Each drive wheel of a robot vacuum hangs on a plastic arm that swings through 21° inside a plastic cover, and this piece is the arm's hinge. Take the cover's outer face on the wheel side as zero and measure inward. The cover's walls lie at 0 to 2.1 mm and 27.4 to 29.4 mm, both with holes of 4.01 mm. The arm has bores of 4.15 mm at 2.4 to 6.6 mm and at 23.6 to 27.1 mm. The hinge goes in from the wheel side once the arm is in place, and must neither turn nor creep out. Spring, traction and side load add up to 60 N across either bore. Dust and damp reach it. With two per robot, that makes 120,000 a year.

One headed pin does the job: fixed in the cover, with the arm turning on it. It is cold headed from stainless steel 304, cheap at 120,000 a year and safe from rust.

The load acts close beside a wall, with a lever of about 3.4 mm, so bending is 60 × 3.4 / 6.2 = 33 MPa. The plastic is the tighter limit: 60 / (4 × 2.1) = 7.1 MPa in the cover's wall, which a thinner pin would raise.

The shank is 3.98 mm, which leaves 0.17 mm in the arm's bores for a free swing. Under the head, a band 2.2 mm long is raised to 4.04 mm and grips the first wall. The far end rests in the second wall, just short of flush, and a chamfer leads it through four holes. The head, 5.6 mm across and 0.9 high, stops it at the right depth.

The model, in build123d:

```python
"""Arm pivot."""

from build123d import *

KNURL = 2.2
PIVOT_D = 4
PIVOT_L = 29.4


def poly(*corners):
    """A polygon through (x, y) or (x, y, corner radius)."""
    if sum(a[0] * b[1] - b[0] * a[1] for a, b in zip(corners, corners[1:] + corners[:1])) < 0:
        corners = corners[::-1]
    with BuildSketch() as sketch:
        Polygon(*(c[:2] for c in corners), align=None)
        for x, y, r in (c for c in corners if len(c) > 2):
            fillet(sketch.vertices().sort_by_distance((x, y, 0))[0], r)
    return sketch.sketch


def turned_piece(*corners):
    with BuildPart() as piece:
        revolve(Plane.XZ * poly(*corners), Axis.Z)
    return piece.part


def pin_section(d, length):
    """A headed pin that is knurled under its head."""
    r, head = d / 2, 0.7 * d
    return [(0, -length), (r - 0.3, -length), (r - 0.01, 0.3 - length), (r - 0.01, -KNURL - 0.3), (r + 0.02, -KNURL), (r + 0.02, 0), (head, 0), (head, 0.6), (head - 0.3, 0.9), (0, 0.9)]


result = turned_piece(*pin_section(PIVOT_D, PIVOT_L))
```
